We need the tapering pressure hull near the stern of an underwater vehicle, 249 mm long. Its outside must run smoothly from 142 mm diameter aft to 190.5 mm forward, meeting a straight tube there. Outside pressure is 3.07 MPa; inside is dry. A zinc anode on the straight tube must protect this hull and the cone behind it too, through bare metal contact. x = 0 is the cone's shoulder; the hull's aft face stands 0.2 mm clear of it, so that the screws clamp the flange.

Aft, a cone's spigot of 127.9 mm with two O-rings enters 26 mm. A motor mount's 6 mm flange follows it, ending at x = 32, and both are clamped by six M4 screws, evenly spaced from the top on a 57.5 mm radius, put in from forward. The motor and its leads need a 100 mm opening.

Forward, a 171.9 mm spigot with two O-rings enters 22 mm and is held by six M4 screws on a 74.5 mm radius, 22, 66 and 110° either side of the top, also from inside. A circuit board stands on four M3 posts, 81 mm apart both ways, facing forward from x = 40. Keep the weight down; build rate is 60 a year.

The outside is one arc of about 1,290 mm radius, tangent to the straight tube, so the flow sees no corner. Inside, a matching curve would be slow to bore and gain little. I step the bore in ten short cylinders between x = 42 and 217, each leaving about 3.5 mm of wall at its thinnest.

Taking the thinnest wall with the largest diameter, the 175 mm bay buckles near 10 MPa, over three times the load. Hoop stress stays near 3.07 × 93.4 / 3.5 = 82 MPa. No ring frame is needed between the ends.

An 8 mm inner flange from x = 32 to 40 takes the cone's screws and the board's posts. A 10 mm ring at the fore end is tapped for the other six screws. All of them are inside, so none leaks and the skin stays clean. 6061-T6 tube is turned from both ends, then anodised and painted; the seal bores are H8. The contact faces at x = 32 and x = 227 are masked and stay bare, to carry the anode's current; both lie in the dry, behind the O-rings.

The model, in CadQuery:

```python
"""Tail hull."""

import math
import cadquery as cq

HULL_R = 95.25
CONE_SEAM = 216
TAIL_SEAM = 465
CLEAR = {3: 3.4, 4: 4.5, 5: 5.5}
SEAM_GAP = 0.2
NAV_SPIGOT_R = 86
NAV_SPIGOT_L = 22
NAV_RING_R = 68
NAV_SCREW_R, NAV_SCREW_ANGLES, NAV_THREAD = 74.5, (-110, -66, -22, 22, 66, 110), 10  # none lower: the next hull forward has a well in its belly
TAIL_L, TAIL_R = TAIL_SEAM - CONE_SEAM, 71
TAIL_ARC = (TAIL_L**2 + (HULL_R - TAIL_R) ** 2) / (2 * (HULL_R - TAIL_R))  # tangent to the hull
TAIL_FLANGE, TAIL_FLANGE_R, TAIL_WALL, TAIL_STEPS = (32, 40), 50, 3.5, (54, 66, 78, 90, 102, 120, 138, 156, 180)
TAIL_RING_X = TAIL_L - NAV_SPIGOT_L - NAV_THREAD
CONE_SPIGOT_R = 64
CONE_SCREW_R = 57.5
CONE_SCREW_ANGLES = range(0, 360, 60)
DRIVE_HOLES = 81


def across(x):
    """A workplane across the hull, facing forward."""
    return cq.Workplane("YZ", origin=(x, 0, 0))


def circle_of(r, angles):
    return [(-r * math.sin(math.radians(a)), r * math.cos(math.radians(a))) for a in angles]


def tail_r(x):
    return HULL_R - TAIL_ARC + math.sqrt(TAIL_ARC**2 - (TAIL_L - x) ** 2)


TAIL_INSIDE = [(SEAM_GAP, CONE_SPIGOT_R + 1), (3, CONE_SPIGOT_R), (TAIL_FLANGE[0], CONE_SPIGOT_R), (TAIL_FLANGE[0], TAIL_FLANGE_R), (TAIL_FLANGE[1], TAIL_FLANGE_R),
               (TAIL_FLANGE[1], NAV_RING_R), (TAIL_L - NAV_SPIGOT_L, NAV_RING_R), (TAIL_L - NAV_SPIGOT_L, NAV_SPIGOT_R), (TAIL_L - 3, NAV_SPIGOT_R), (TAIL_L, NAV_SPIGOT_R + 1)]
TAIL_BAYS = [(a, b, round(tail_r(a) - TAIL_WALL, 1)) for a, b in zip((TAIL_FLANGE[1] + 2, *TAIL_STEPS), (*TAIL_STEPS, TAIL_RING_X))]

# The bays join into one stepped groove, open toward the axis
bay_profile = [(TAIL_BAYS[0][0], NAV_RING_R - 1)]
for a, b, r in TAIL_BAYS:
    bay_profile += [(a, r), (b, r)]
bay_profile.append((TAIL_RING_X, NAV_RING_R - 1))

bays = cq.Workplane("XY").polyline(bay_profile).close().revolve(360, (0, 0, 0), (1, 0, 0))

hull = (
    cq.Workplane("XY")
    .moveTo(SEAM_GAP, tail_r(SEAM_GAP))
    .threePointArc((TAIL_L / 2, tail_r(TAIL_L / 2)), (TAIL_L, HULL_R))
    .polyline(TAIL_INSIDE[::-1], includeCurrent=True)
    .close()
    .revolve(360, (0, 0, 0), (1, 0, 0))
    .cut(bays)
)

hull = (
    hull.copyWorkplane(across(TAIL_L - NAV_SPIGOT_L))
    .pushPoints(circle_of(NAV_SCREW_R, NAV_SCREW_ANGLES))
    .hole(4, NAV_THREAD)
    .copyWorkplane(across(TAIL_FLANGE[1]))
    .pushPoints(circle_of(CONE_SCREW_R, CONE_SCREW_ANGLES))
    .hole(CLEAR[4], TAIL_FLANGE[1] - TAIL_FLANGE[0])
    .copyWorkplane(across(TAIL_FLANGE[1]))
    .rarray(DRIVE_HOLES, DRIVE_HOLES, 2, 2)
    .hole(3, TAIL_FLANGE[1] - TAIL_FLANGE[0])
)

result = hull
```
